Design the holder that joins an action camera to the last motor of a levelling gimbal. Datum: the point where the gimbal's axes cross; x is the tilt axis and the lens looks toward -y.

The motor's turning face is 35 mm across, at x = 23, with three M2 threads on a 9.5 mm radius. Its M2 x 5 cap screws have heads 3.8 mm wide and 2 mm high, and enter the motor by up to 3.8 mm. The camera fills x = -40 to 19, y = ±10.5, z = ±20.5, and weighs 84 g. A clamp comes round it from the front at x = -11, 7 mm wide; it needs two 2.2 mm tapping screws at z = ±25, driven from the front, with its seats at y = 5. A sensor of 16 x 12 mm is taped behind the camera, on the axis, and its thin lead comes through the motor's hollow shaft, which has a 5 mm bore, together with the camera's own lead.

The motor gives only 0.035 N m, so keep it light. Forty a year.

The camera should touch the motor flange directly, as any gap moves its weight outward. So the flange fills the space exactly: a disc 35 mm across and 4 mm thick. The screw heads sink 2 mm into it and leave 2 mm under them, which puts 3 mm of screw in the motor and lets the camera lie flat.

From the disc a strip 18 mm high and 2.5 mm thick runs behind the camera, and gives the sensor a flat seat on the axis. At 2 g the camera's 1.6 N on about 31 mm bends it by 0.05 N m, or 3.1 MPa beside the disc, where the way for the sensor's lead leaves 15.6 mm of its height. A 7 mm upright crosses the strip at x = -11 and ends in two lugs, whose faces stand at y = 5 with 1.7 mm pilot holes. A 6 mm hole in the disc's middle passes both leads, and a 2.4 mm groove through disc and strip takes the sensor's lead past the camera.

PA12 weighs little and holds tapping screws. Powder printing makes disc, strip and lugs in one piece, motor face up.

The part in FreeCAD (millimetres):

```python
"""Camera cradle. The origin is where the three axes cross; x is the tilt axis."""

import math

import FreeCAD as App
import Part
from FreeCAD import Vector


def sin(a):
    return math.sin(math.radians(a))


def cos(a):
    return math.cos(math.radians(a))


def polar(r, a):
    return r * cos(a), r * sin(a)


CLEAR = {2: 2.4, 2.5: 2.9, 3: 3.4, 4: 4.5}  # clearance holes, ISO 273
SERVO_D = 35
SERVO_H = 17
SERVO_BORE = 5
SERVO_SCREWS = [polar(9.5, a) for a in (0, 120, 240)]
YOKE_T = 2
TILT_OUT = 40
CAMERA = (59, 21, 41)
CRADLE_T = 4
BAND_X = -11
BAND_W = 7
BAND_SCREW_Z = 25

X = Vector(1, 0, 0)
Y = Vector(0, 1, 0)


def servo_holes(x, depth):
    """A gimbal motor's three screws and its cable way."""
    holes = [Part.makeCylinder(SERVO_BORE / 2 + 0.5, depth, Vector(x, 0, 0), X)]
    for z, y in SERVO_SCREWS:
        holes.append(Part.makeCylinder(CLEAR[2] / 2, depth, Vector(x, y, z), X))
    return holes


CAMERA_BACK, CRADLE_BACK = CAMERA[1] / 2, 2.5
BAND_SEAT = CAMERA_BACK - 5.5  # the lugs' front

side = TILT_OUT - SERVO_H - CRADLE_T
disc = Part.makeCylinder(SERVO_D / 2, CRADLE_T, Vector(side, 0, 0), X)
arm = Part.makeBox(side + CRADLE_T - BAND_X, CRADLE_BACK, 18, Vector(BAND_X, CAMERA_BACK, -9))
band_height = 2 * BAND_SCREW_Z + 6
band = Part.makeBox(BAND_W, CRADLE_BACK, band_height,
                    Vector(BAND_X - BAND_W / 2, CAMERA_BACK, -band_height / 2))

lugs = []
cuts = servo_holes(side, CRADLE_T)
for z in (BAND_SCREW_Z, -BAND_SCREW_Z):
    lugs.append(Part.makeBox(BAND_W, CAMERA_BACK - BAND_SEAT, 6,
                             Vector(BAND_X - BAND_W / 2, BAND_SEAT, z - 3)))
    cuts.append(Part.makeCylinder(1.7 / 2, 20,
                                  Vector(BAND_X, (BAND_SEAT + CAMERA_BACK) / 2 - 10, z), Y))
for z, y in SERVO_SCREWS:
    cuts.append(Part.makeCylinder(2.2, CRADLE_T - YOKE_T, Vector(side, y, z), X))
cuts.append(Part.makeBox(4.6, SERVO_D, 2.4, Vector(side + 0.3 - 2.3, 0, -1.2)))  # way for the sensor's lead

part = disc.multiFuse([arm, band] + lugs).removeSplitter()
for c in cuts:
    part = part.cut(c)

result = part.removeSplitter()
Part.show(result)
```
